Link between a welding robot's roll gear and its wrist. Datum: centre of the roll gear's output face, x toward the wrist, y across, mm.

- Roll gear: pilot 70, twelve M4 screws on a 102 circle, entered from the gear's side. Leads come through its middle.
- Wrist: 72 wide, bending about a y axis at x 475, 105 degrees up and 135 down. Its swing reaches 53 behind that axis at mid-height, 78 at 37 above it, 82 at 50 above and 73 at 50 below. A gear case and a bearing cap carry it, each on a 56 pilot with eight M3 on a 64 circle; their flanges seat at y ±47.
- Two motors, 40 square and 100 long, lie across at x 332.5 and 374.5, with shafts to opposite sides. Each drives a belt outside y ±47 to the wrist axis.
- The motors' plugs and the leads must be reachable.
- A cover over each belt, on five M4 screws: at x 318, 35 above and below the middle; at x 432, 42 above and below; and at x 518.
- To set the axes' zeros: a 4 mm key in a notch at the root, on the +y side, and a 4 mm pin through the cheek at y -47 into the wrist, 40 from its axis and 25 degrees above x.
- Peak bending 412 N m at the root, twist 98 N m.
- Spatter. 1,500 a year.

A tube is best for bending and twist, a fork for the wrist, and the motors need a room between them. I cast all three as one piece in A356 round a single core.

The tube narrows to 80 mm outside with a 66 mm bore. Even the whole 412 N m there gives 412,000 / 27,000 = 15 N/mm². The bore leaves ample room for leads.

At the wrist axis the fork's cheeks are 9 mm thick and stand 76 mm apart, which leaves 2 mm on each side of the wrist. Both 56 mm seats are bored in one pass, so the wrist's two supports line up.

Each cheek has a window through which a motor slides in, and a cross wall behind the wrist closes the motor room, 2 mm clear of the wrist's swing at the nearest. On top, one opening reaches the motors' plugs and a smaller one the leads; both have milled seats for lids. The outer faces of the cheeks are milled flat for gear, cap and motor plates.

The model, in FreeCAD:

```python
"""Forearm. The brief's datum, the roll gear's output face, lies at x = 165 here."""

import FreeCAD as App
import Part
from FreeCAD import Vector
from math import cos, radians, sin, tan


def up(z, x=0, y=0):
    return App.Placement(Vector(x, y, z), App.Rotation())


def near(y, x=0, z=0):
    return App.Placement(Vector(x, y, z), App.Rotation(Vector(1, 0, 0), 90))


def far(y, x=0, z=0):
    return App.Placement(Vector(x, y, z), App.Rotation(Vector(1, 0, 0), -90))


def back(x, y=0, z=0):
    return App.Placement(Vector(x, y, z), App.Rotation(Vector(0, 1, 0), Vector(0, 0, -1), Vector(-1, 0, 0), "ZXY"))


def polar(r, angle):
    return r * cos(radians(angle)), r * sin(radians(angle))


def ring(count, d, first=0):
    return [polar(d / 2, first + 360 * k / count) for k in range(count)]


def grid(x, y):
    return [(i * x / 2, j * y / 2) for i in (-1, 1) for j in (-1, 1)]


PITCH = {3: 0.5, 4: 0.7}
CENTRE = ((0, 0),)

FORE_L = 640
DRAFT = 1.5
LEAN = tan(radians(DRAFT))
STOCK = 3  # on cast faces that are machined
MASTER_KEY = 4

J4_OUTPUT_T = 26
J5_CASE_D = 56
J4_X = 165
COVER_T = 2
TUBE_PROFILE = ((J4_X - STOCK, 56.5), (177, 56), (202, 47), (245, 41), (310, 40), (375, 41), (430, 45))  # x, radius
COLLAR = (432, 446, 48)
NECK_R, TUBE_INSIDE = 45, 33
FORK_FROM, FORK_HALF, FORK_CORNER = 470, 50, 32
CHEEK, GAP = 47, 38
CROSS_WALL = ((553, 52), (557, 40), (569, 22), (570, 0), (569, -30), (563, -52))
MOTOR_ROOM = ((477, -24), (492, -42), (556, -42), (563, -26), (563, 21), (549, 42), (492, 42), (477, 24))
MOTOR_WINDOW = (476, 563, 23)
J5_MOTOR_X, J6_MOTOR_X = FORE_L - 142.5, FORE_L - 100.5  # belts of 125 and 97 teeth
MOTOR_PLATE_T = 3
EAR_AT = 31
LID_X, LID_L, LID_W, LID_Z = 406, 48, 44, 50
ROOF_X, ROOF_L, ROOF_WINDOW = 524, 56, (44, 2 * GAP, 5)  # the flush lid over the wrist motors' plugs
LID_WINDOW = (26, 26, 6)
NOTCH_R, NOTCH_DEPTH = 54, 3
J5_PIN_R, J5_PIN_ANGLE = 40, 25  # under the side cover
COVER_SPOTS = [(483, 35), (483, -35), (597, 42), (597, -42), (683, 0)]


def bore(face, d, depth, lead=0, spots=CENTRE):
    """Round holes that go into a face, with a lead-in chamfer."""
    inward = face.Rotation.multVec(Vector(0, 0, -1))
    tools = []
    for u, v in spots:
        at = face.multVec(Vector(u, v, 0))
        tools.append(Part.makeCylinder(d / 2, depth, at, inward))
        if lead:
            tools.append(Part.makeCone(d / 2 + lead, d / 2, lead, at, inward))
    return tools


def tap(face, spots, m, grip, length, through=0):
    """Threaded holes; through is the thickness of the wall, where the screws go right through it."""
    thread_depth = through or length - grip + 2 * PITCH[m]
    tools = bore(face, m, thread_depth, spots=spots)
    if not through:
        tools += bore(face, m - PITCH[m], thread_depth + 3 * PITCH[m], spots=spots)
    return tools


def rounded(z, x, length, width, corner):
    """A level rounded rectangle."""
    arcs = []
    for k, (i, j) in enumerate(((1, 1), (-1, 1), (-1, -1), (1, -1))):
        centre = Vector(x + i * (length / 2 - corner), j * (width / 2 - corner), z)
        arcs.append(Part.makeCircle(corner, centre, Vector(0, 0, 1), 90 * k, 90 * k + 90))
    edges = []
    for a, b in zip(arcs, arcs[1:] + arcs[:1]):
        edges += [a, Part.makeLine(a.Vertexes[-1].Point, b.Vertexes[0].Point)]
    return Part.Wire(edges)


def prism(points, direction):
    return Part.Face(Part.makePolygon([*points, points[0]])).extrude(direction)


def across(points, half):
    """A prism over (x, z) points, that far to both sides of y = 0."""
    return prism([Vector(x, -half, z) for x, z in points], Vector(0, 2 * half, 0))


def forearm_body():
    """The forearm without its cored rooms; the mould parts at z = 0."""
    (root, root_r), (collar_from, collar_to, collar_r) = TUBE_PROFILE[0], COLLAR

    fork = Part.makeBox(FORE_L - FORK_FROM, 2 * CHEEK, 2 * FORK_HALF, Vector(FORK_FROM, -CHEEK, -FORK_HALF))
    corners = [e for e in fork.Edges
               if abs(e.CenterOfMass.x - FORK_FROM) < 0.01 and abs(e.CenterOfMass.z) > FORK_HALF - 0.01]
    fork = fork.makeFillet(FORK_CORNER, corners)
    fork = fork.fuse(Part.makeCylinder(FORK_HALF, 2 * CHEEK, Vector(FORE_L, -CHEEK, 0), Vector(0, 1, 0))).removeSplitter()
    waist = [(-GAP, 0), (-GAP - 55 * LEAN, -55), (GAP + 55 * LEAN, -55), (GAP, 0), (GAP + 55 * LEAN, 55), (-GAP - 55 * LEAN, 55)]
    opening = across([*CROSS_WALL, (720, -52), (720, 52)], CHEEK)
    opening = opening.common(prism([Vector(540, y, z) for y, z in waist], Vector(190, 0, 0)))
    fork = fork.cut(opening)

    spline = Part.BSplineCurve()
    spline.interpolate(Points=[Vector(x, r, 0) for x, r in TUBE_PROFILE[1:]],
                       InitialTangent=Vector(1, -0.3, 0), FinalTangent=Vector(1, 0.1, 0))
    rest = [TUBE_PROFILE[-1], (collar_from, collar_r), (collar_to, collar_r), (collar_to + 3, NECK_R - 1),
            (FORK_FROM + 22, NECK_R + 1), (FORK_FROM + 22, 0), (root - 2, 0), (root, root_r), TUBE_PROFILE[1]]
    polyline = Part.makePolygon([Vector(x, r, 0) for x, r in rest])
    tube = Part.Face(Part.Wire([spline.toShape(), *polyline.Edges])).revolve(Vector(0, 0, 0), Vector(1, 0, 0), 360)

    lean = (LID_Z - 20) * LEAN
    pad = Part.makeLoft([rounded(20, LID_X, LID_L + 3, LID_W + 3, 6),
                         rounded(LID_Z, LID_X, LID_L + 3 - 2 * lean, LID_W + 3 - 2 * lean, 6 - lean)], True, True)
    return tube.fuse([fork, pad]).removeSplitter()


def forearm_core():
    """Bore and motor room, with prints at the root and in both motor windows."""
    x0, x1, half = MOTOR_WINDOW
    points = [(J4_X - 44, 0), (FORK_FROM + 20, 0), (FORK_FROM + 20, TUBE_INSIDE), (J4_X + 30, TUBE_INSIDE),
              (J4_X + 10, TUBE_INSIDE - 1), (J4_X - 42, TUBE_INSIDE - 1), (J4_X - 44, 0)]
    inside = Part.Face(Part.makePolygon([Vector(x, r, 0) for x, r in points]))
    inside = inside.revolve(Vector(0, 0, 0), Vector(1, 0, 0), 360)

    room = across(MOTOR_ROOM, GAP)
    room = room.makeFillet(5, [e for e in room.Edges if abs(e.CenterOfMass.y) < 0.01])

    # the windows' ends lean in from the parting at z = 0
    x0, x1, lean = x0 - 0.5, x1 + 0.5, half * LEAN
    window = across([(x0 + lean, -half), (x1 - lean, -half), (x1, 0), (x1 - lean, half), (x0 + lean, half), (x0, 0)], CHEEK + 30)
    window = window.makeFillet(4, [e for e in window.Edges if abs(e.CenterOfMass.y) < 0.01 and abs(e.CenterOfMass.z) > 1])
    return [inside, room, window]


forearm = forearm_body().cut(forearm_core()).removeSplitter()

# machined faces and windows
forearm = forearm.cut(Part.makeBox(STOCK + 3, 120, 120, Vector(J4_X - STOCK - 3, -60, -60)))
lid_window = Part.Face(rounded(20, LID_X, *LID_WINDOW)).extrude(Vector(0, 0, LID_Z - 20))
roof_seat = Part.makeBox(ROOF_L, 2 * CHEEK, COVER_T + 1, Vector(ROOF_X - ROOF_L / 2, -CHEEK, FORK_HALF - COVER_T))
roof_window = Part.Face(rounded(FORK_HALF - 14, ROOF_X, *ROOF_WINDOW)).extrude(Vector(0, 0, 14))
for tool in (lid_window, roof_seat, roof_window):
    forearm = forearm.cut(tool)

# a mastering notch, from that radius outward
notch = Part.makeCylinder(MASTER_KEY / 2, NOTCH_DEPTH, Vector(J4_X, NOTCH_R, 0), Vector(1, 0, 0))
notch = notch.fuse(Part.makeBox(NOTCH_DEPTH, 20, MASTER_KEY, Vector(J4_X, NOTCH_R, -MASTER_KEY / 2))).removeSplitter()
forearm = forearm.cut(notch).removeSplitter()

ROOT_PILOT = bore(back(J4_X), 70, 8, 0.5)
CHEEK_BORES = [tool for side, way in ((near, -1), (far, 1))
               for tool in bore(side(way * CHEEK, FORE_L), J5_CASE_D, CHEEK - GAP + 1, 0.5)]
CHEEK_PIN = bore(near(-CHEEK, FORE_L), MASTER_KEY, CHEEK - GAP, spots=[polar(J5_PIN_R, J5_PIN_ANGLE)])
J4_OUTPUT = tap(back(J4_X), ring(12, 102, 15), 4, J4_OUTPUT_T, 35)
J5_CASE = tap(far(CHEEK, FORE_L), ring(8, 64, 22.5), 3, 6, 12, CHEEK - GAP)
CAP_SCREWS = tap(near(-CHEEK, FORE_L), ring(8, 64, 22.5), 3, 6, 12, CHEEK - GAP)
J5_PLATE = tap(far(CHEEK, J5_MOTOR_X), [(0, -EAR_AT), (0, EAR_AT)], 4, MOTOR_PLATE_T, 10, CHEEK - GAP)
J6_PLATE = tap(near(-CHEEK, J6_MOTOR_X), [(0, -EAR_AT), (0, EAR_AT)], 4, MOTOR_PLATE_T, 10, CHEEK - GAP)
NEAR_COVER = tap(near(-CHEEK), COVER_SPOTS, 4, 3, 12)
FAR_COVER = tap(far(CHEEK), COVER_SPOTS, 4, 3, 12)
LID_SCREWS = tap(up(LID_Z, LID_X), grid(LID_L - 11, LID_W - 11), 3, COVER_T, 8)
ROOF_SCREWS = tap(up(FORK_HALF - COVER_T, ROOF_X), grid(34, CHEEK + GAP), 3, COVER_T, 8)

for holes in (ROOT_PILOT, CHEEK_BORES, CHEEK_PIN, J4_OUTPUT, J5_CASE, CAP_SCREWS, J5_PLATE, J6_PLATE,
              NEAR_COVER, FAR_COVER, LID_SCREWS, ROOF_SCREWS):
    forearm = forearm.cut(holes)

result = forearm.removeSplitter()
Part.show(result)
```
